- Neck and peghead of a small four-string instrument with a drum body; 800 a year.
- Datum: on the drum's outside (radius 76 mm), 2.8 mm behind the head. The neck leans back 2° from there.
- Drum: two 6.5 mm holes, 24 and 41 mm behind the head. A hoop of 81 mm radius, with the skin's bead under it, reaches 10.6 mm behind the head and must be able to sink 6 mm more. Fittings stand 19.6 mm either side of the centreline, 23 to 31 mm behind the head.
- Fingerboard: 40 mm wide at the datum, 31.5 at 212 mm; placed by two 2 mm pins, 4.2 mm deep, at 33.4 and 186 mm. A 4 mm string nut follows.
- Four pegs: 8 mm holes through 11 mm of wood; 15 mm flanges behind; buttons sweep 20 mm circles.
- Loads: strings 150 N, running 5 to 9 mm above the face that carries the fingerboard; a 60 N forward push at the nut.
- Humidity changes.

The push governs: 60 N at the nut bends the neck most where the heel begins to swell, 68 mm out. There it is 14.7 mm deep and sees about 14 MPa with the strings on, which maple carries with a wide margin. Toward the nut it thins to 12 mm for the hand.

I rout it from one maple blank, with peghead and heel on angle fixtures, so there is no glued joint to creep.

The heel is hollowed to the drum's 76 mm radius, and rounded to clear the fittings. Above, it steps back to 81.5 mm down to 17 mm behind the head, which lets the hoop sink 6.4 mm. Two 4.5 mm pilots take the wood threads of M6 hanger bolts.

The peghead tilts back 12°, so the strings press into the nut. It is about 58 mm at its widest. The pegs stand 27 and 29 mm apart across it and 45 mm along it, so buttons pass each other by 7 mm.

CAD program (CadQuery, mm):

```python
"""Neck."""

import cadquery as cq

RIM_R = 76
RIM_DEPTH = 52
HOOP_R = 81
NECK_ANGLE, NECK_Z = 2, -2.8
NUT_Y, NUT_W, JOINT_W = 212, 31.5, 40
NUT_T = 4
NECK_T_NUT, NECK_T_HEEL = 12, 16
HEEL_DEPTH, HEEL_Y, HEEL_RUN, HEEL_SWELL, HEEL_END = 49, 68, 56, 43, -6
FLARE_Y, FLARE_RUN, FLARE, VOLUTE_L = 205, 105, 45, 11  # the neck's blend into the peghead
RELIEF_R, RELIEF_Z = HOOP_R + 0.5, -17  # room for the hoops to sink 6 mm as the skin stretches
PEGHEAD_ANGLE, PEGHEAD_T = 12, 11
BREAK_Y = NUT_Y + NUT_T
PEGHEAD_L = 123.5
CORNERS = [(NUT_W / 2, 22, 45), (26.5, 39, 6), (23, 64, 80), (31.5, 100.5, 20), (9, 116, 30)]  # half width, distance from the nut, radius
PEGS = [(-14.5, 44), (-13.5, 89), (13.5, 89), (14.5, 44)]  # on the peghead's face, from its break
ROD_Z = -41
HANGER_PILOT = 4.5
HANGER_ZS = (ROD_Z, -24)  # two bolts, so that the neck neither rocks nor twists
HANGER_IN = 30
SCALE = 315
PIN_L = 6
PIN_HOLE = 2.05
PIN_UP = 1.8
PIN_FRETS = (2, 15)
PEG_HOLE = 8
NECK = cq.Location((0, RIM_R, NECK_Z), (1, 0, 0), -NECK_ANGLE)  # on the pot
PEGHEAD = cq.Location((0, BREAK_Y, 0), (1, 0, 0), -PEGHEAD_ANGLE)  # on the neck


def half_width(y):
    return (JOINT_W + (NUT_W - JOINT_W) * y / NUT_Y) / 2


def fret_y(n):
    return NUT_Y - SCALE * (1 - 2 ** (-n / 12))


def dot_y(n):
    return (fret_y(n - 1) + fret_y(n)) / 2


def drilled(d, depth):
    """A blind hole down from z = 0, with the drill's point."""
    return (
        cq.Workplane("XZ")
        .polyline([(0, 0), (d / 2, 0), (d / 2, -depth), (0, -depth - 0.3 * d)])
        .close()
        .revolve(360, (0, 0, 0), (0, 1, 0))
    )


def ease(t):
    t = min(max(t, 0), 1)
    return t * t * (3 - 2 * t)


def neck_plan():
    """The outline of neck and peghead, seen from the front."""
    side = [(half_width(HEEL_END), HEEL_END), (NUT_W / 2, NUT_Y), *[(x, NUT_Y + y) for x, y, _ in CORNERS]]
    points = [*side, (0, NUT_Y + PEGHEAD_L), *[(-x, y) for x, y in reversed(side)]]
    plan = cq.Face.makeFromWires(cq.Wire.makePolygon([cq.Vector(x, y, 0) for x, y in points], close=True))
    for x, y, radius in CORNERS:
        plan = plan.fillet2D(radius, [v for v in plan.Vertices() if abs(abs(v.X) - x) + abs(v.Y - NUT_Y - y) < 0.01])
    return plan


def neck_body():
    """The plan, cut to the side view, with the back carved."""
    face = lambda along, depth: (PEGHEAD * cq.Location((0, along, -depth))).toTuple()[0][1:]
    body = cq.Workplane(obj=cq.Solid.extrudeLinear(neck_plan(), cq.Vector(0, 0, -HEEL_DEPTH)))
    side_view = (
        cq.Workplane("YZ")
        .polyline([
            (HEEL_END - 1, 1), (HEEL_END - 1, -HEEL_DEPTH - 1), (HEEL_Y, -HEEL_DEPTH - 1), (FLARE_Y, -NECK_T_NUT - 2),
            face(VOLUTE_L, PEGHEAD_T), face(PEGHEAD_L + 5, PEGHEAD_T), face(PEGHEAD_L + 5, 0), face(-5, 0),
        ])
        .close()
        .extrude(JOINT_W, both=True)
    )
    circle = cq.Wire.makeCircle(1, cq.Vector(0, 0, 0), cq.Vector(0, 0, 1))
    sections = []
    for y in range(-10, 350, 10):  # the carved back: half ellipses that swell into heel and peghead
        flare = FLARE * ease((y - FLARE_Y) / FLARE_RUN)
        depth = NECK_T_HEEL + (NECK_T_NUT - NECK_T_HEEL) * y / NUT_Y + HEEL_SWELL * ease((HEEL_Y - y) / HEEL_RUN)
        sections.append(circle.transformGeometry(cq.Matrix([
            [half_width(y) + 0.2 + flare, 0, 0, 0],
            [0, 0, -1, y],
            [0, depth + flare, 0, 0],
        ])))
    return body.intersect(side_view).intersect(cq.Workplane(obj=cq.Solid.makeLoft(sections)))


PINS = [(0, dot_y(n), 0) for n in PIN_FRETS]

# the pot's rim, hoops and hanger bolts, in the pot's frame
pot = (
    cq.Workplane("XY")
    .cylinder(3 * RIM_DEPTH, RIM_R)
    .union(cq.Workplane("XY", origin=(0, 0, RELIEF_Z)).circle(RELIEF_R).extrude(RIM_DEPTH))
    .union(
        cq.Workplane("XZ", origin=(0, RIM_R - 1, 0))
        .pushPoints([(0, z) for z in HANGER_ZS])
        .circle(HANGER_PILOT / 2)
        .extrude(-(HANGER_IN + 3))
    )
)
peg_holes = (
    cq.Workplane(cq.Plane(PEGHEAD))
    .pushPoints(PEGS)
    .circle(PEG_HOLE / 2)
    .extrude(1.5 * PEGHEAD_T, both=True)
)

neck = neck_body().cut(cq.Workplane(obj=pot.val().moved(NECK.inverse))).cut(peg_holes)
for pin in PINS:
    neck = neck.cut(drilled(PIN_HOLE, PIN_L - PIN_UP).translate(pin))

result = neck
```
